The front cover of a low warehouse vehicle keeps dust out and must slide off forwards. Sizes are from the vehicle's centre at floor level, x across, front at -y.

- Bumper below: radius 505 mm, sides at x = ±338, top at z = 54.
- Steel skirt inside the bumper: radius 487 mm, sides at x = ±320, top at z = 54.35.
- Two chassis stops behind the control panel: x = ±(145 to 166), 475 to 481.5 mm from the centre, tops at z = 60.
- Deck above: rim at z = 179, radius 446 mm in front, sides at x = ±290. The cover passes beneath it.
- Four posts with M4 threads, tops at z = 174: (±298, -200) and (±235, -398).
- Wheel trims: 240 mm circles round y = 0, z = 90.
- Scanner duct: 94 x 44 mm, centred at x = 0, z = 132.
- Separate control panel, 540 mm wide: top at z = 137, but 91 within x = ±61; rim 9 mm deep, 3 mm of it proud of the cover. Wells pass through the cover at x = ±(112 to 210), below z = 130. Six 2.2 mm screws from inside: ±10° at z = 73, ±31° at z = 75 and 118.
- 200 a year.

A cover 640 mm wide at 200 a year suits vacuum forming: the tool has one side and costs far less than an injection mould. I form 3 mm ABS, which is tough and coloured through, then rout the openings.

The foot is at z = 55, 1 mm over the bumper and 0.65 mm over the skirt, and the top at z = 177, 2 mm under the deck's rim. These gaps let the cover slide. The top is cut away inside a radius of 426 mm, so about 20 mm still laps under the deck in front. Four countersunk M4 screws lie flush in it, outside the deck, where a driver reaches them.

A 6 mm recess takes the control panel. Behind it, two bays from x = 110 to 224 let the wells through. They are open at the foot, because the two chassis stops stand in them. The arches leave 0.6 mm round the wheel trims. The scanner's window is bevelled outward by 30 degrees, so that its edge doesn't narrow the view. The walls lean by 2 degrees, and the top edge is rounded by 12 mm.

CAD program (FreeCAD, mm):

```python
"""Front shell."""

import math
import FreeCAD as App
import Part
from FreeCAD import Vector

CLEAR = {3: 3.4, 4: 4.5, 5: 5.5, 6: 6.6, 8: 9}
SUNK_HEAD = 2.24  # times the thread's diameter
BODY_R, BODY_HALF, BODY_CORNER = 489, 322, 60
SHELL_FOOT, SHELL_TOP, SHELL_ROUND, SHELL_END = 55, 177, 12, 87
WALL, DRAFT = 3, 2
LEAN = math.tan(math.radians(DRAFT))
SWELL, SWELL_TOP, SWELL_CORNER = 3, 76, 55  # the low swelling at each corner
FACET_START, FACET_FOOT, FACET_END, FACET_DEPTH = 181, 65, 100, 6  # the facet beside each arch
RECESS_DEPTH, RECESS_HALF, RECESS_TOP = 6, 272, 138
NOTCH_Z, NOTCH_LOW, NOTCH_HIGH = 92, 60, 101  # the nose under the window
BROW_SLOPE, NOSE_SLOPE, END_SLOPE = 19, 26, 40
WINDOW_W, WINDOW_H, WINDOW_Z, WINDOW_Y, WINDOW_R, WINDOW_BEVEL = 92, 40, 132, 478, 1, 30
BAY_IN, BAY_OUT, BAY_TOP, BAY_R, BAY_BACK = 110, 224, 133, 6, 385  # openings behind the fascia
HATCH_R = 426
HATCH_HALF = 274
HATCH_CORNER = 30
FASCIA_HOLE = 2.6
FASCIA_SCREWS = [(side * angle, z) for angle, z in ((10, 73), (31, 75), (31, 118)) for side in (1, -1)]  # angle from the front and height
STOP_Z = 94.5
ARCH_R = 120
ARCH_GAP = 0.6
FRONT_POSTS = [(side * x, y) for x, y in ((298, -200), (235, -398)) for side in (1, -1)]  # outside the deck's rim
WHEEL_D = 180
AXLE_Z = WHEEL_D / 2
UP = Vector(0, 0, 1)


def sunk_holes(places, size, z):
    """Holes for ISO 10642 screws whose heads lie in the face at z."""
    tools = []
    depth = (SUNK_HEAD - 1) * size / 2
    for x, y in places:
        tools.append(Part.makeCylinder(CLEAR[size] / 2, 1000, Vector(x, y, -500)))
        tools.append(Part.makeCone(size / 2, SUNK_HEAD * size / 2, depth, Vector(x, y, z - depth)))
    return tools


def turned(points, angle):
    """A piece turned through that angle, centred on the front, from (diameter, z) corners."""
    corners = [Vector(d / 2, 0, z) for d, z in points]
    section = Part.Face(Part.makePolygon(corners + corners[:1]))
    section.rotate(Vector(), UP, angle / 2 - 90)
    return section.revolve(Vector(), Vector(0, 0, -1), angle)


def plan(radius, half, corner, z):
    """The outline of the body, its swelling and the opening in its top: a circle with two flats."""
    x = half - corner
    y = math.sqrt((radius - corner)**2 - x**2)
    a = math.degrees(math.atan2(y, x))
    return Part.Wire([
        Part.makeCircle(corner, Vector(x, y, z), UP, 0, a),
        Part.makeCircle(radius, Vector(0, 0, z), UP, a, 180 - a),
        Part.makeCircle(corner, Vector(-x, y, z), UP, 180 - a, 180),
        Part.makeLine(Vector(-half, y, z), Vector(-half, -y, z)),
        Part.makeCircle(corner, Vector(-x, -y, z), UP, 180, 180 + a),
        Part.makeCircle(radius, Vector(0, 0, z), UP, 180 + a, 360 - a),
        Part.makeCircle(corner, Vector(x, -y, z), UP, 360 - a, 360),
        Part.makeLine(Vector(half, -y, z), Vector(half, y, z)),
    ])


def tapered(radius, half, corner, bottom, top, taper):
    """A solid on that plan whose sides lean inward by the taper."""
    d = (top - bottom) * math.tan(math.radians(taper))
    return Part.makeLoft([plan(radius, half, corner, bottom), plan(radius - d, half - d, corner - d, top)], True, True)


def rounded(width, height, radius, z):
    """The outline of a rounded rectangle about the z axis."""
    x, y = width / 2 - radius, height / 2 - radius
    centres = [(x, y), (-x, y), (-x, -y), (x, -y)]
    arcs = [Part.makeCircle(radius, Vector(cx, cy, z), UP, 90 * i, 90 * i + 90) for i, (cx, cy) in enumerate(centres)]
    edges = []
    for i, arc in enumerate(arcs):
        following = arcs[(i + 1) % 4]
        edges += [arc, Part.makeLine(arc.valueAt(arc.LastParameter), following.valueAt(following.FirstParameter))]
    return Part.Wire(edges)


def beyond(point, normal):
    """A block that fills the side of a plane to which its normal points."""
    block = Part.makeBox(3000, 3000, 1500, Vector(-1500, -1500, 0))
    block.Placement = App.Placement(point, App.Rotation(UP, normal))
    return block


def front_radius(z):
    return BODY_R - (z - SHELL_FOOT) * LEAN


def side_x(z):
    return BODY_HALF - (z - SHELL_FOOT) * LEAN


def drafted(inset, bottom, top):
    """The drafted body, inset from the shell's outside."""
    d = inset + (bottom - SHELL_FOOT) * LEAN
    return tapered(BODY_R - d, BODY_HALF - d, BODY_CORNER - d, bottom, top, DRAFT)


def recess_wall(x, z, toward, slope, inset):
    """The space beyond a sloping wall of the fascia's recess that starts on its floor at x, z; its normal leans toward (dx, dz)."""
    radius = front_radius(z) - RECESS_DEPTH
    foot = Vector(x, -math.sqrt(radius**2 - x**2), z)
    outward = Vector(foot.x / radius, foot.y / radius, LEAN)
    outward.normalize()
    across = Vector(toward[0], 0, toward[1])
    across = across - outward * across.dot(outward)
    across.normalize()
    normal = outward * math.cos(math.radians(slope)) + across * math.sin(math.radians(slope))
    return beyond(foot - normal * inset, normal)


def slope_line(z, slope, inset, rises):
    """(diameter, z) on a wall of the recess that overhangs from height z."""
    k = math.tan(math.radians(slope - DRAFT))
    radius = front_radius(z) - RECESS_DEPTH - inset * math.hypot(1, k)
    return [(2 * (radius + k * rise), z + rise) for rise in rises]


def fascia_recess(inset, bottom):
    low, high = slope_line(NOTCH_Z, NOSE_SLOPE, inset, (-20, 120))
    nose = turned([(600, low[1]), low, high, (600, high[1])], 60)
    for side in (1, -1):
        toward = (side * (RECESS_TOP - NOTCH_Z), NOTCH_LOW - NOTCH_HIGH)
        nose = nose.cut(recess_wall(side * (NOTCH_LOW + NOTCH_HIGH) / 2, (NOTCH_Z + RECESS_TOP) / 2, toward, NOSE_SLOPE, inset))
    knee, brow = slope_line(RECESS_TOP, BROW_SLOPE, inset, (inset * math.tan(math.radians(BROW_SLOPE / 2)), 50))
    floor = (2 * (front_radius(bottom) - RECESS_DEPTH - inset), bottom)
    recess = turned([floor, (1100, bottom), (1100, brow[1]), brow, knee], 80)
    for side in (1, -1):
        recess = recess.common(recess_wall(side * RECESS_HALF, STOP_Z, (-side, 0), END_SLOPE, inset))
    return recess.cut(nose)


def shell_body(inset, bottom, end):
    """The front half of the body as one solid, up to y = end; with an inset it is the room inside, and the forming tool."""
    body = drafted(inset, bottom, SHELL_TOP - inset)
    rim = [e for e in body.Edges if e.CenterOfMass.z > SHELL_TOP - inset - 0.01]
    body = body.makeFillet(SHELL_ROUND - inset, rim)
    top = SWELL_TOP - 0.4 * inset
    low, high = [inset + (z - SHELL_FOOT) * LEAN for z in (bottom, top)]
    body = body.fuse(tapered(BODY_R + SWELL - low, BODY_HALF - 1 - low, SWELL_CORNER - low, bottom, top, DRAFT)).removeSplitter()
    body = body.fuse(tapered(BODY_R + SWELL - high, BODY_HALF - 1 - high, SWELL_CORNER - high, top, top + 2 * SWELL, 45)).removeSplitter()
    body = body.cut(beyond(Vector(0, end, 0), Vector(0, 1, 0)))
    body = body.cut(fascia_recess(inset, bottom - 1))
    for side in (1, -1):
        start = Vector(side * side_x(SHELL_TOP), -FACET_START, SHELL_TOP)
        foot = Vector(side * side_x(FACET_FOOT), -ARCH_R, FACET_FOOT)
        deep = Vector(side * (side_x(SHELL_TOP) - FACET_DEPTH), -FACET_END, SHELL_TOP)
        normal = (foot - start).cross(deep - start) * side
        normal.normalize()
        body = body.cut(beyond(start - normal * inset, normal))
    return body.removeSplitter()


def shell_bays():
    """The two openings behind a fascia."""
    bays = []
    for x in (BAY_IN, -BAY_OUT):
        bay = Part.makeBox(BAY_OUT - BAY_IN, 120, 100, Vector(x, -BAY_BACK - 120, BAY_TOP - 100))
        bays.append(bay.makeFillet(BAY_R, [e for e in bay.Edges if abs(e.Length - 120) < 0.01]))
    return bays


def trimmed_shell():
    """The formed shell with its arches, window, bays and screw holes, before its top is cut away."""
    shell = shell_body(0, SHELL_FOOT, -SHELL_END)
    shell = shell.cut(shell_body(WALL, SHELL_FOOT - 5, 5 - SHELL_END))
    shell = shell.cut(Part.makeCylinder(ARCH_R + ARCH_GAP, 3 * BODY_HALF, Vector(-1.5 * BODY_HALF, 0, AXLE_Z), Vector(1, 0, 0)))
    d = 14 * math.tan(math.radians(WINDOW_BEVEL))
    window = Part.makeLoft([
        rounded(WINDOW_W, WINDOW_H, WINDOW_R, 0),
        rounded(WINDOW_W + 2 * d, WINDOW_H + 2 * d, WINDOW_R + d, 14),
    ], True, True)
    window.Placement = App.Placement(Vector(0, -WINDOW_Y, WINDOW_Z), App.Rotation(Vector(1, 0, 0), 90))
    shell = shell.cut(window)
    shell = shell.cut(shell_bays())
    screws = []
    for angle, z in FASCIA_SCREWS:
        outward = Vector(math.sin(math.radians(angle)), -math.cos(math.radians(angle)), 0)
        start = outward * (front_radius(z) - RECESS_DEPTH - 2 * WALL) + Vector(0, 0, z)
        screws.append(Part.makeCylinder(FASCIA_HOLE / 2, 4 * WALL, start, outward))
    shell = shell.cut(screws)
    return shell.cut(sunk_holes(FRONT_POSTS, 4, SHELL_TOP))


hatch = Part.Face(plan(HATCH_R, HATCH_HALF, HATCH_CORNER, SHELL_TOP - 2 * WALL)).extrude(Vector(0, 0, 4 * WALL))

result = trimmed_shell().cut(hatch).removeSplitter()
Part.show(result)
```
